Just outside each rotor boom, a rib closes the joint bay of a drone's wing; the same piece serves both wings, so 240 are needed a year. Take y aft from the rotors' midpoint and z from the chord plane, in mm. The leading edge is at y -139 and a web crosses behind at y 82.5. Between the skins there is room from about z -7 to 17 at y -113, -7 to 25 at -59, -5 to 23 at -5 and -3 to 14 at 48. Two 16 mm wide metal blocks butt on the inner face, at y -93 (z -7 to 20) and y 57 (z -2 to 11). They bring in up to 78 N and 92 N upward from the boom. A 3 mm spar web with 10 × 1 mm caps crosses at y -16. Two loose joining tubes, 22 mm at (-66, 9) and 12 mm at (36, 5.5), must stop here. A plug socket is glued to the inner face at y -11 to 19, z -5 to 13, and a thin servo lead passes just behind it at (20, 6.6).

The rib takes about 90 N at most, so 3 mm birch plywood is enough, and the laser cuts outline and openings in one pass.

Each block enters the rib with a tenon: 16 × 9 mm at the front and 16 × 6 mm at the rear. The load then bears on wood and does not hang on glue alone. At the rear, 92 N over 16 × 3 mm is 1.9 MPa. The strip above that mortise is about 5.5 mm high and bends to some 12 MPa.

There are no holes on the joining tubes' axes, so the plain face is their end stop. The spar web is halved into the rib from below, and shallow notches at top and bottom let its caps run through unbroken. A 9 × 7 mm slot at (22, 6) passes the servo lead; the socket covers 1.5 mm of its length and leaves 7.5 mm open. The front end stops about 4 mm behind the leading edge and leaves the nose to its own filler.

The model, in CadQuery:

```python
"""Outer boom rib, drawn flat: x is the brief's y, y is its z, and the thickness runs along z from the inner face."""

import math
import cadquery as cq

PLY = 3
BOND = 0.15  # glue line between a shell and what it is bonded to
SLOT_PLAY = 0.15
SKIRT = 6  # each side of the wing is drawn on past the chord plane by this and a little more
SPAN = 2500
ROOT_X = 102
UPPER_WALL, LOWER_WALL, WING_EDGE = 0.7, 0.9, 0.8
ROOT_TRAIL_Y, TIP_TRAIL_Y = 121, 150
LEAD = [(60, -183), (250, -161), (400, -142), (550, -122), (700, -100), (850, -73), (970, -47), (1070, -18), (1140, 8),
        (1190, 36), (1220, 61), (1238, 87), (1247, 110), (SPAN / 2, 124)]  # x, y of the leading edge
FOIL_AT = (0, 0.4, 1.25, 2.5, 5, 10, 20, 30, 40, 50, 60, 70, 80, 90, 100)  # per cent of the chord
WING_UPPER = (0, 1.2, 2.2, 3.2, 4.7, 6.7, 8.8, 9.5, 9.3, 8.5, 7.1, 5.4, 3.6, 1.8, 0)
WING_LOWER = (0, 0.9, 1.5, 2, 2.5, 2.9, 3, 2.8, 2.4, 2, 1.6, 1.2, 0.8, 0.4, 0)
ROOT_RIB, ROOT_GAP = 6, 0.05
HARDPOINT, TENON = 16, {"front": 9, "rear": 6}  # square block between the two boom ribs, and the height of its tenons in them
RIBS_X = {"root": ROOT_X + ROOT_GAP, "tip": 1175}
SPAR = ("root", -47, "tip", 58)
SPAR_CAP = (10, 1)
SPAR_LAP = 0.55
WEB = 3
TRAILING_WEB_Y = 84
STICK = 4
HARDPOINT_Z = {"front": (-7, 14, 20), "rear": (-2, 5, 11)}  # foot, bolt's seat, top
BOOM_X = 411
BOOM_BOLTS = (-93, 57)


def between(rows, at):
    """The row at a place between the given ones, on curves that never overshoot them."""
    k = min(max(sum(r[0] <= at for r in rows) - 1, 0), len(rows) - 2)
    step = rows[k + 1][0] - rows[k][0]
    t, values = (at - rows[k][0]) / step, []
    for i in range(1, len(rows[0])):
        rates = [(b[i] - a[i]) / (b[0] - a[0]) for a, b in zip(rows, rows[1:])]
        pairs = (rates[max(k - 1, 0)], rates[k]), (rates[k], rates[min(k + 1, len(rates) - 1)])
        p, q = (2 * a * b / (a + b) if a * b > 0 else 0 for a, b in pairs)
        if not 0 <= t <= 1:
            values.append(rows[k][i] + rates[k] * step * t)
            continue
        values.append((1 + 2 * t) * (1 - t) ** 2 * rows[k][i] + t * t * (3 - 2 * t) * rows[k + 1][i] + step * t * (1 - t) * ((1 - t) * p - t * q))
    return values


def stations(rows, longest):
    """The rows' places, with more between them where they lie far apart."""
    places = [rows[0][0]]
    for a, b in zip(rows, rows[1:]):
        count = math.ceil((b[0] - a[0]) / longest)
        places += [a[0] + (b[0] - a[0]) * (i + 1) / count for i in range(count)]
    return places


def trail_y(x):
    return ROOT_TRAIL_Y + (TIP_TRAIL_Y - ROOT_TRAIL_Y) * (x - ROOT_X) / (SPAN / 2 - ROOT_X)


def foil(heights, lead, trail, edge, wall=0.0, lean=1.0):
    """(y, z) along one side of an aerofoil, so far inside its skin. Behind, it is a straight wedge."""
    chord, points = trail - lead, []
    for k, (at, height) in enumerate(zip(FOIL_AT, heights)):
        a, b = max(k - 1, 0), min(k + 1, len(FOIL_AT) - 1)
        slope = math.atan2(heights[b] - heights[a], FOIL_AT[b] - FOIL_AT[a]) if k else math.pi / 2
        points.append((lead + chord * at / 100 + wall * lean * math.sin(slope), chord * height / 100 + edge * min(at / 30, 1) - wall * math.cos(slope)))
    return points


def foil_steps(count=len(FOIL_AT)):
    """The curve's parameters at the first count points of an aerofoil's side."""
    return [at + 3 * min(at, 10) ** 0.5 for at in FOIL_AT[:count]]


def skin_section(points, x, drop):
    """One side of an aerofoil as a closed section that runs on below the nose and behind the trailing edge."""
    (nose, _), (y0, z0), (y1, z1) = points[0], points[-2], points[-1]
    chord = y1 - nose
    past = chord * 0.065
    line = [(x, nose - 0.001 * chord, -0.012 * chord), *((x, y, z) for y, z in points), (x, y1 + past, z1 + past * (z1 - z0) / (y1 - y0))]
    foot = [(x, line[-1][1] + 1, -drop), (x, line[0][1] - 0.3, -drop)]
    curve = cq.Edge.makeSpline([cq.Vector(*p) for p in line], parameters=[-3, *foil_steps(), 116])
    lines = [cq.Edge.makeLine(cq.Vector(*a), cq.Vector(*b)) for a, b in zip([line[-1], *foot], [*foot, line[0]])]
    return cq.Wire.assembleEdges([curve, *lines])


def lead_y(x):
    return between(LEAD, x)[0]


def sweep_at(x):
    return math.atan2(lead_y(x) - lead_y(x - 1), 1)


def wing_side(heights, wall):
    """The upper or lower side of the left wing, standing up from its chord plane."""
    sections = []
    for x in stations(LEAD, 100):
        points = foil(heights, lead_y(x), trail_y(x), WING_EDGE, wall, math.cos(sweep_at(x)))
        sections.append(skin_section(points, x - wall * math.sin(sweep_at(x)), SKIRT + 1 + wall))
    return cq.Solid.makeLoft(sections)


def spar_room(heights, wall, places):
    """How far the spar's web reaches from the chord plane. A cap lies between it and the skin."""
    side = wing_side(heights, wall)
    reach = []
    for p in places:
        inside = cq.Edge.makeLine(p, p + cq.Vector(0, 0, 100)).intersect(side)
        reach.append(max(v.Z for v in inside.Vertices()))
    return min(reach) - 0.1 - SPAR_CAP[1]


def stick_y(x):
    """The leading-edge stick's back."""
    return lead_y(x) + STICK / math.cos(sweep_at(x))


thick = PLY
x = BOOM_X + HARDPOINT / 2
face_x = x + thick
front_y = stick_y(face_x) + 0.1
end_y = TRAILING_WEB_Y - WEB / 2 - 0.05

# Inside both skins at the rib's outer face
upper, lower = (
    foil(heights, lead_y(face_x), trail_y(face_x), WING_EDGE, wall + BOND, 1.1 / math.cos(sweep_at(face_x)))
    for heights, wall in ((WING_UPPER, UPPER_WALL), (WING_LOWER, LOWER_WALL))
)
count = 14
steps = foil_steps(count)
outline = [(y, -z) for y, z in lower[count - 1:0:-1]] + [lower[0]] + upper[1:count]

# Where the spar passes the rib: how far along the rib, how far askew, and how high the two meet
first = cq.Vector(RIBS_X[SPAR[0]] + ROOT_RIB, SPAR[1], 0)
last = cq.Vector(RIBS_X[SPAR[2]], SPAR[3], 0)
way = (last - first).normalized()
middle = first + way * ((x + thick / 2 - first.x) / way.x)
across = way.cross(cq.Vector(0, 0, 1))
sides = [middle + across * (side * SPAR_CAP[0] / 2) for side in (-1, 1)]
foot = -spar_room(WING_LOWER, LOWER_WALL, sides)
top = spar_room(WING_UPPER, UPPER_WALL, sides)
meet = foot + SPAR_LAP * (top - foot)
more = SLOT_PLAY + abs(way.y / way.x) * thick

rib = (
    cq.Workplane("XY")
    .spline(outline, parameters=[-s for s in steps[:0:-1]] + steps)
    .close()
    .extrude(thick)
    .intersect(
        cq.Workplane("XY")
        .box(end_y - front_y, 100, 20, centered=(False, True, True))
        .translate((front_y, 0, 0))
    )
)

# What the rib gives up for the spar and its caps
rib = (
    rib.moveTo(middle.y, meet + 0.05 - 20)
    .rect(PLY + more, 40)
    .cutBlind(thick)
    .pushPoints([(middle.y, foot - 2.4), (middle.y, top + 2.4)])
    .rect(SPAR_CAP[0] + more, 5)
    .cutBlind(thick)
)

# For the hardpoints' tenons
for y, (end, (low, _, high)) in zip(BOOM_BOLTS, HARDPOINT_Z.items()):
    rib = rib.moveTo(y, (low + high) / 2).rect(HARDPOINT + 0.1, TENON[end] + 0.1).cutBlind(thick)

# Lead hole
rib = rib.pushPoints([(22, 6)]).slot2D(9, 7).cutBlind(thick)

result = rib
```
